- Purpose: the pivot or the driven pin of a thin iris blade in a camera lens. One design serves both ends.
- Blade: steel, 0.05 mm thick, with a 0.8 mm hole. The pin must be fixed in it for good.
- The pin runs either in a round hole, 1.3 mm across and 2 mm deep, or in a slot 1.3 mm wide and 1.5 mm deep.
- On the blade's other face the next blade slides past, so whatever stands out there must be low and must not catch.
- Load: light friction only; no lubricant.
- 24 in each lens, 240,000 a year.

At 240,000 a year the pin is headed from wire, not turned. It has to spread over a blade 0.05 mm thick without cracking, so I choose C260 brass, which is ductile and lead-free.

The body is 1.2 mm across, 0.05 mm a side free in its hole or slot. It is 1.3 mm long and cannot touch the floor of the 1.5 mm slot, even with the blade flat against the ring. A 0.15 mm chamfer leads it in when the ring is lowered over twelve pins at once.

A 0.8 mm tail passes through the blade, and the body's shoulder, 0.2 mm wide, backs the blade while the tail is riveted. The finished head is only 0.05 mm high and slopes from 1.2 to 0.8 mm diameter, so the next blade rides up it.

CAD program (OpenSCAD, mm):

```openscad
// Blade pin.

$fn = 96;

BLADE_T = 0.05;
PIVOT_D = 1.2;
PIVOT_L = 1.3;
TAIL_D = 0.8;
RIVET_HEAD_T = 0.05;

module pin() {
    rotate_extrude()
        polygon([
            [0, -BLADE_T - RIVET_HEAD_T],
            [TAIL_D / 2, -BLADE_T - RIVET_HEAD_T],
            [PIVOT_D / 2, -BLADE_T],  // the next blade rides up its slope
            [TAIL_D / 2, -BLADE_T],
            [TAIL_D / 2, 0],
            [PIVOT_D / 2, 0],
            [PIVOT_D / 2, PIVOT_L - 0.15],
            [PIVOT_D / 2 - 0.15, PIVOT_L],
            [0, PIVOT_L],
        ]);
}

pin();
```
